This is the front half of the white bumper band round the base of an indoor robot; it floats with its brackets, and a 30 N touch anywhere must reach the switches behind it. From a datum on the floor under the middle of the wheel axle, it meets the rear half on the axle line, stays within 275 mm sideways and behind the charging block's face at 273 mm, clears a chassis that reaches 228 mm sideways and 244 mm forward, leaves 45 mm free above the floor for the beams of the floor sensors behind it, and ends below a skirt that starts 193 mm up. Steel strips 75 and 175 mm each side of centre offer M3 threads at heights of 77 and 168 mm, the centred charging block is 34 mm wide and reaches 143 mm up, and 100 are needed a year.

At half a metre wide and 100 a year, this is a job for vacuum forming: a 3 mm ABS skin off a cheap tool, trimmed, routed, drilled in a jig and painted.

The outside is 250 mm to each side and 257 mm forward. At the front that leaves about 10 mm between skin and chassis, so the band can move before they touch. The sides lean in by 3° from the seam, which lets the part leave its tool. It runs from 45 to 191 mm up, 2 mm short of the skirt, and its upper edge curves inward.

A notch 45 mm wide, open at the bottom and reaching 152 mm above the floor, goes round the charging block with 5.5 mm to spare on each side. Eight countersunk M3 holes hold the band to its strips, with heads flush so that they don't catch clothing. The edge stops 0.25 mm before the seam.

The part in FreeCAD (millimetres):

```python
"""Band front."""

import math
import FreeCAD as App
import Part
from FreeCAD import Vector

FORMED_WALL = 3  # vacuum-formed ABS covers
DRAFT = 3  # formed covers lean in from their seams
SEAM = 0.25  # each formed cover ends this far from its seam
CLEARANCE = {2.5: 2.9, 3: 3.4, 4: 4.5, 5: 5.5, 6: 6.6}
SUNK_D = 6.9  # countersink for M3, ISO 10642
BAND_Z, BAND_SCREW_Z, BAND_NOTCH = (45, 191), (77, 168), (45, 152)
FRONT_BRACKET_X, STRIKER_X = 75, 175
COVER_BRACKET_W = 16


def evenly(rows):
    """Rows (z, half width, half depth, fullness across, fullness in depth) of a body that is centred both ways."""
    return tuple((z, -w, w, -d, d, nx, ny) for z, w, d, nx, ny in rows)


BAND = evenly([(25, 250, 257, 2.3, 6.5), (110, 250, 257, 2.3, 6.5), (172, 250, 257, 2.3, 6.5), (184, 248.5, 255.5, 2.3, 6.5), (192, 243, 250, 2.3, 6.5), (199, 233, 240, 2.3, 6.5), (218, 219, 226, 2.3, 6.5)])
Y = Vector(0, 1, 0)
Z = Vector(0, 0, 1)


def tan(degrees):
    return math.tan(math.radians(degrees))


def countersink(placement, depth=6):
    """The hole for an M3 countersunk screw, whose head lies on the placement's xy plane."""
    r, mouth = CLEARANCE[3] / 2, SUNK_D / 2
    points = [(0, 0, -depth), (r, 0, -depth), (r, 0, r - mouth), (mouth + 1, 0, 1), (0, 0, 1), (0, 0, -depth)]
    profile = Part.Face(Part.makePolygon([Vector(*p) for p in points]))
    return profile.revolve(Vector(0, 0, 0), Z, 360).transformed(placement.toMatrix())


def sunk_in_skin(placement):
    """The same in a sculpted cover."""
    return countersink(placement).transformGeometry(App.Matrix())


def eased(rows, count):
    """Rows at even steps, on curves that pass through the given ones and never overshoot them."""
    steps = [math.hypot(b[0] - a[0], max(abs(v - u) for u, v in zip(a[1:5], b[1:5]))) for a, b in zip(rows, rows[1:])]
    rates = [[(v - u) / h for u, v in zip(a, b)] for a, b, h in zip(rows, rows[1:], steps)]
    slopes = [rates[0], *([2 * p * q / (p + q) if p * q > 0 else 0 for p, q in zip(a, b)] for a, b in zip(rates, rates[1:])), rates[-1]]
    out = []
    for i in range(count):
        s, k = i * sum(steps) / (count - 1), 0
        while k < len(steps) - 1 and s > steps[k]:
            s, k = s - steps[k], k + 1
        t, h = s / steps[k], steps[k]
        out.append([(1 + 2 * t) * (1 - t) ** 2 * a + t * (1 - t) ** 2 * h * p + t * t * (3 - 2 * t) * b + t * t * (t - 1) * h * q for a, b, p, q in zip(rows[k], rows[k + 1], slopes[k], slopes[k + 1])])
    return out


def section(z, x0, x1, y0, y1, nx, ny, *, count, draft):
    """Points round one section, anticlockwise from its +x side; count to each quarter."""
    a, b = (x1 - x0) / 2, (y1 - y0) / 2
    fine = [(math.cos(t) ** (2 / nx) if k < 400 else 0, math.sin(t) ** (2 / ny)) for k in range(401) for t in [k * math.pi / 800]]
    run = [0]
    for p, q in zip(fine, fine[1:]):
        run.append(run[-1] + math.dist(p, q))
    quarter, i = [fine[0]], 0
    for k in range(1, count):
        s = run[-1] * k / count
        while run[i + 1] <= s:
            i += 1
        t = (s - run[i]) / (run[i + 1] - run[i])
        quarter.append(tuple(u + (v - u) * t for u, v in zip(fine[i], fine[i + 1])))
    quarter.append(fine[-1])
    half = quarter + [(-u, v) for u, v in quarter[-2::-1]]
    return [Vector(x0 + a + (a - tan(draft) * b * abs(v)) * u, y0 + b + b * v, z) for u, v in half + [(-u, -v) for u, v in half[1:-1]]]


def spline(points, start, end):
    """A cubic spline through the points at parameters 0, 1, 2..., with these derivatives at its ends."""
    n = len(points) - 1
    second, last_but_one = points[0] + start * (1 / 3), points[-1] - end * (1 / 3)
    # solve the tridiagonal system for the inner poles
    diagonal = [3.5] + [4.0] * (n - 3) + [3.5]
    inner = [p * 6 for p in points[1:-1]]
    inner[0] = inner[0] - second * 1.5
    inner[-1] = inner[-1] - last_but_one * 1.5
    for i in range(1, n - 1):
        f = 1 / diagonal[i - 1]
        diagonal[i] -= f
        inner[i] = inner[i] - inner[i - 1] * f
    inner[-1] = inner[-1] * (1 / diagonal[-1])
    for i in reversed(range(n - 2)):
        inner[i] = (inner[i] - inner[i + 1]) * (1 / diagonal[i])
    poles = [points[0], second, *inner, last_but_one, points[-1]]
    curve = Part.BSplineCurve()
    curve.buildFromPolesMultsKnots(poles, [4] + [1] * (n - 1) + [4], [float(k) for k in range(n + 1)], False, 3)
    return curve.toShape()


def skin(rows, wall=0, rings=32, count=12):
    """The front half of a smooth body through the rows, or with wall the room inside it, which reaches 1 beyond the seam."""
    grid = [section(*row, count=count, draft=DRAFT) for row in eased(rows, rings)]
    if wall:
        grid = [[p - (ring[(j + 1) % len(ring)] - ring[j - 1]).cross(grid[min(i + 1, rings - 1)][j] - grid[max(i - 1, 0)][j]).normalize() * wall for j, p in enumerate(ring)] for i, ring in enumerate(grid)]
        for k in (0, -1):
            level = sum(p.z for p in grid[k]) / len(grid[k])
            grid[k] = [Vector(p.x, p.y, level) for p in grid[k]]
    edge = 1 if wall else -SEAM
    wires = []
    for ring in grid:
        first, *between, last = [Vector(p.x, -p.y, p.z) for p in ring[: 2 * count + 1]]
        first, last = (Vector(p.x, edge, p.z) for p in (first, last))
        reach = (between[0] - first).Length
        start, end = (Vector(-tan(DRAFT), way, 0).normalize() * reach for way in (-1, 1))
        wires.append(Part.Wire([spline([first, *between, last], start, end), Part.makeLine(last, first)]))
    return Part.makeLoft(wires, True, False, False, 8)


def on_skin(body, start, way):
    """The point where a line from start meets a body."""
    inside = Part.makeLine(start, start + way * 200).common(body)
    return min((v.Point for v in inside.Vertexes), key=lambda p: (p - start).Length)


def layer(z0, z1):
    return Part.makeBox(800, 800, z1 - z0, Vector(-400, -400, z0))


def bracket_seat(room, x):
    """Where a cover bracket stands, and the way it faces: both edges of its upright touch the inside of the cover."""
    touch = on_skin(room, Vector(x, -400, sum(BAND_SCREW_Z) / 2), Y)
    face = max(room.Faces, key=lambda f: f.Area)
    normal = face.normalAt(*face.Surface.parameter(touch))
    out = Vector(normal.x, normal.y, 0).normalize()
    if out.y > 0:
        out = out * -1
    a, b = (on_skin(room, touch + out * 20 + Z.cross(out) * (s * COVER_BRACKET_W / 2), out * -1) for s in (-1, 1))
    along = (b - a).normalize()
    return (a + b) * 0.5, along.cross(Z)


def through_cover(cover, origin, out):
    """Where the screw that goes into a bracket's hole meets the outside of the cover."""
    return App.Placement(on_skin(cover, origin + out * 20, out * -1), App.Rotation(Z, out))


def band_screws(cover, room, *xs):
    screws = []
    for x in xs:
        for s in (1, -1):
            heel, out = bracket_seat(room, s * x)
            screws += [through_cover(cover, Vector(heel.x, heel.y, z), out) for z in BAND_SCREW_Z]
    return screws


def band_window():
    w, top = BAND_NOTCH
    box = Part.makeBox(w, 395, top - 30, Vector(-w / 2, -400, 30))
    return box.makeFillet(5, [e for e in box.Edges if e.BoundBox.YLength > 390])


def formed_half(body, room, z0, z1, windows, screws):
    """Half of a formed cover, with its routed windows and countersunk holes."""
    cover = body.common(layer(z0, z1)).cut(room)
    for tool in [*windows, *map(sunk_in_skin, screws)]:
        cover = cover.cut(tool)
    return cover


band = skin(BAND)
band_room = skin(BAND, FORMED_WALL)
result = formed_half(band, band_room, *BAND_Z, [band_window()], band_screws(band, band_room, FRONT_BRACKET_X, STRIKER_X))
Part.show(result)
```
